When the parachute of a small aircraft opens, one of its bridle tapes pulls here with 350 N. The tape is 6 mm wide and 0.5 mm thick, with a sewn eye.

Datum: x to the right of the centre plane, y from the nose, z up from the chord plane, in mm.

- Longeron: outer face at x 56, inner face at x 53, with a 6.2 hole at y 388, z 25.
- The eye is held by a shoulder screw, 6 × 16 with an M5 end, put in from inside the longeron.
- The upper shell's outer face is about z 46 at x 63, y 388, and falls outward there at about 38°. Its opening is 11 × 18.5, centred at x 63, y 390. Covers beside it stand 1.5 proud.
- The tape leaves upward and turns aft along the shell. It must not chafe.
- The eye is fitted from outside after the shell is closed.
- 150 a year.

A slot that changes width inside a block, with a rounded mouth on a sloping top, suits sintered nylon. Tumbling then smooths the tape's way.

The slot is 7 mm wide for the 6 mm tape. It is 3 mm long at the top and opens to 11 mm round the pin, so the eye can be pushed down and the screw passed through it. The aft lip has a 5 mm radius, since the tape turns there under full load. The collar stands 2.3 mm above the shell. The tape's groove in it lies about 1.8 mm above the shell, which lifts the tape some 0.3 mm over the covers.

The pin is held on both sides of the slot, by 3.5 mm and 2.5 mm of nylon. Bearing stress is 350/(6 × 6) = 9.7 MPa. An M5 insert, 8 mm long, takes the thread. The bonded face on the longeron is roughly 24 × 30 mm, so the glue sees about 0.5 MPa on average. The pull acts 7 mm outside that face and about 15 mm above its middle, which brings the shear at the corners to about 1.5 MPa and adds 350 × 7/(30 × 24²/6) = 0.9 MPa of peel. The screw, with its head inside the longeron, backs up the glue.

CAD program (CadQuery, mm):

```python
"""Right bridle anchor. Here x runs to the left of the centre plane, so the part lies at negative x."""

import math
import cadquery as cq

UP, DOWN = 1, -1
TIP_X = 1025
REFLEX, REFLEX_X = 0.5, (160, 280)  # the section's tail is swept up, from nothing to all between these stations
SEAM_Y, TAIL_Y = 145, 812
EDGE = 0.6  # half the trailing edge
FRAME_DEPTH = 1.25
WING = (  # x, leading edge, trailing edge, height above and below the chord
    (0, 120, 745, 34, 24), (60, 190, 716, 33, 23), (90, 232, 704, 31, 21), (130, 280, 695, 28, 18), (180, 318, 688, 25, 15.5),
    (245, 353, 684, 23, 14), (300, 359, 682, 22, 13.5), (360, 349, 678, 22, 13.5), (430, 343, 675, 22, 13.5), (510, 367, 683, 21, 13),
    (690, 439, 708, 17.5, 11), (870, 521, 734, 14, 9), (940, 560, 743, 12, 7.8), (985, 604, 748, 9.2, 6.2), (1010, 652, 750, 6.2, 4.5),
    (1019, 684, 751, 4, 3.1), (TIP_X, 722, 751, 1.6, 1.5))
POD = (  # y, half width, height above and below the chord
    (40, 62, 36, 52), (106, 72, 45, 58), (SEAM_Y, 77, 51, 61), (240, 85, 60, 64), (322, 86, 63, 63), (415, 83, 64, 59), (508, 77, 61, 53),
    (590, 69, 57, 46), (672, 59, 51, 39), (740, 48, 45, 33), (TAIL_Y, 33, 36, 26), (890, 20, 27, 19))
SHOULDER = {UP: 2.5, DOWN: 3.2}  # fullness of the pod's section
BLEND = 1100  # fillet between pod and wing, in mm2 of squared height
PLY = 3
BAY = 53  # half width between the longerons
STUB_RIB_X = 150
COVER_TOP = 1.5
FAIRLEAD, COLLAR, TAPE_SLOT, TAPE_BEND = (63, 388), (10.5, 18), (7, 3), 5  # for a bridle of 6 mm tape
ANCHOR_Z = 25
ANCHOR_PIN = 16
ANCHOR_INSERT = 8


def slopes(rows):
    """Slopes at the rows of the natural cubic spline through each column."""
    steps = [b[0] - a[0] for a, b in zip(rows, rows[1:])]
    left, right = [0, *(1 / h for h in steps)], [*(1 / h for h in steps), 0]
    columns = []
    for values in list(zip(*rows))[1:]:
        rise = [0, *(3 * (b - a) / h ** 2 for a, b, h in zip(values, values[1:], steps)), 0]
        found = [0.0] * (len(rows) + 1)
        for _ in range(40):
            for k in range(len(rows)):
                found[k] = (rise[k] + rise[k + 1] - left[k] * found[k - 1] - right[k] * found[k + 1]) / (2 * (left[k] + right[k]))
        columns.append(found)
    return list(zip(*columns))


SLOPES = {rows: slopes(rows) for rows in (WING, POD)}


def row(rows, s):
    """The table's values at s."""
    k = min(max(sum(r[0] < s for r in rows) - 1, 0), len(rows) - 2)
    h = rows[k + 1][0] - rows[k][0]
    t = (s - rows[k][0]) / h
    return [(1 + 2 * t) * (1 - t) ** 2 * a + t * (1 - t) ** 2 * h * p + t * t * (3 - 2 * t) * b + t * t * (t - 1) * h * q
            for a, b, p, q in zip(rows[k][1:], rows[k + 1][1:], *SLOPES[rows][k:k + 2])]


def square(x, y, side):
    """The squared height of the skin, negative outside the plan: a reflexed aerofoil that is filleted into the pod."""
    x = abs(x)
    nose, tail, above, below = row(WING, x)
    u = (y - nose) / (tail - nose)
    v = min(max(u, 0), 1)
    crest = 3.09 * above * (1 - 0.55 * v)
    ramp = min(max((x - REFLEX_X[0]) / (REFLEX_X[1] - REFLEX_X[0]), 0), 1)
    reflex = 1 - side * REFLEX * ramp ** 2 * (3 - 2 * ramp) * v ** 2
    wing = u * ((crest * reflex * (1 - v)) ** 2 + EDGE ** 2) if u < 1 else EDGE ** 2 - 1.5 * (y - tail) ** 2 - 0.3 * (y - tail)
    wing_ratio = (2.6 * below / crest) ** 2
    if x > STUB_RIB_X:
        return wing if side == UP else wing * wing_ratio
    half, top, bottom = row(POD, y)
    q = x / half + 1e-7
    pod = top ** 2 * (1 - q ** SHOULDER[UP] - max((SEAM_Y - 10 - y) / 70, (y - TAIL_Y + 6) / 50, 0) ** 3)
    pod_ratio = (bottom / top) ** 2 * (1 - q ** SHOULDER[DOWN]) / (1 - q ** SHOULDER[UP])
    reach = BLEND + max(wing, 0)
    near = max(1 - abs(pod - wing) / reach, 0)
    share = 1 - near ** 2 / 2 if pod > wing else near ** 2 / 2
    upper = max(pod, wing) + reach / 6 * near ** 3
    return upper if side == UP else upper * (share * pod_ratio + (1 - share) * wing_ratio)


def height(x, y, side=UP):
    return math.sqrt(max(square(x, y, side), 0))


def lean(x, y, side):
    """The skin's outward normal, not scaled."""
    d = 0.01
    return cq.Vector((square(x - d, y, side) - square(x + d, y, side)) / (2 * d), (square(x, y - d, side) - square(x, y + d, side)) / (2 * d), 2 * height(x, y, side))


def under(x, y, side, depth):
    """The height of the face that lies depth under the skin, or over it if depth is negative."""
    n = lean(x, y, side)
    run = depth / (math.hypot(n.x, n.y) or 1)
    turns = [k * math.pi / 24 for k in range(12)]
    return (min if depth > 0 else max)(height(x + n.x * run * math.sin(a), y + n.y * run * math.sin(a), side) - depth * math.cos(a) for a in turns)


def steps(a, b, count):
    return [a + (b - a) * k / count for k in range(count + 1)]


def slab(x0, x1, y0, y1, side, depth, z):
    """All between the level z and the face that lies depth under the skin, over a rectangle of the plan."""
    wires = []
    for x in steps(x0, x1, 6):
        points = [cq.Vector(x, y, side * under(x, y, side, depth)) for y in steps(y0, y1, 8)]
        corners = [points[-1], cq.Vector(x, y1, z), cq.Vector(x, y0, z), points[0]]
        wires.append(cq.Wire.assembleEdges([
            cq.Edge.makeSpline(points, parameters=list(range(9))),
            *(cq.Edge.makeLine(p, q) for p, q in zip(corners, corners[1:]))]))
    return cq.Workplane(obj=cq.Solid.makeLoft(wires))


def make_left_bridle_anchor():
    """A fairlead on the longeron. The bridle's eye is pushed down its slot, and pinned from the battery bay."""
    (x, y), (wide, slot) = FAIRLEAD, TAPE_SLOT
    wall, seat, foot = BAY + PLY, BAY + ANCHOR_PIN, ANCHOR_Z - 8
    inner, outer = (cq.Vector(a, y, round(under(a, y + TAPE_BEND, UP, -COVER_TOP - 0.3), 1)) for a in (x - wide / 2, x + wide / 2))
    side = [(slot / 2 + 4, foot - 1), (slot / 2 + 4, ANCHOR_Z + 3), (slot / 2, ANCHOR_Z + 11), (slot / 2, inner.z + 3)]

    collar = (
        cq.Workplane("XY", origin=(x, y + 2, foot))
        .rect(*COLLAR)
        .extrude(inner.z + 3 - foot)
        .edges("|Z")
        .fillet(3.5)
    )
    eye_slot = (
        cq.Workplane("YZ", origin=(x - wide / 2, y, 0))
        .polyline([*side, *[(-a, b) for a, b in side[::-1]]])
        .close()
        .extrude(wide)
        .edges("|X")
        .filter(lambda e: foot < e.Center().z < inner.z)
        .fillet(5)
    )
    mouth = (
        cq.Workplane("YZ", origin=inner.toTuple())
        .moveTo(0, -TAPE_BEND - 1)
        .lineTo(slot / 2, -TAPE_BEND - 1)
        .lineTo(slot / 2, -TAPE_BEND)
        .tangentArcPoint((slot / 2 + TAPE_BEND, 0), relative=False)
        .lineTo(COLLAR[1], 0)
        .lineTo(COLLAR[1], 3)
        .lineTo(0, 3)
        .close()
        .val()
    )
    pin_plane = cq.Plane(origin=(seat, y, ANCHOR_Z), xDir=(0, 1, 0), normal=(1, 0, 0))

    return (
        slab(wall, seat + 1, y - 10, y + 14, UP, FRAME_DEPTH, foot)
        .union(slab(wall, seat + 1, y - 10, y + 14, UP, -COVER_TOP - 0.8, foot + 5).intersect(collar))
        .union(cq.Workplane(pin_plane).circle(6).extrude(ANCHOR_INSERT))
        .cut(cq.Workplane(pin_plane).circle(3).extrude(ANCHOR_INSERT))  # heat-set insert M5
        .cut(cq.Workplane(pin_plane).circle(3.15).extrude(-ANCHOR_PIN))
        .cut(eye_slot)
        .cut(cq.Workplane(obj=cq.Solid.extrudeLinear(mouth, [], outer - inner)))  # the tape turns aft over this radius
    )


result = make_left_bridle_anchor().mirror("YZ")
```
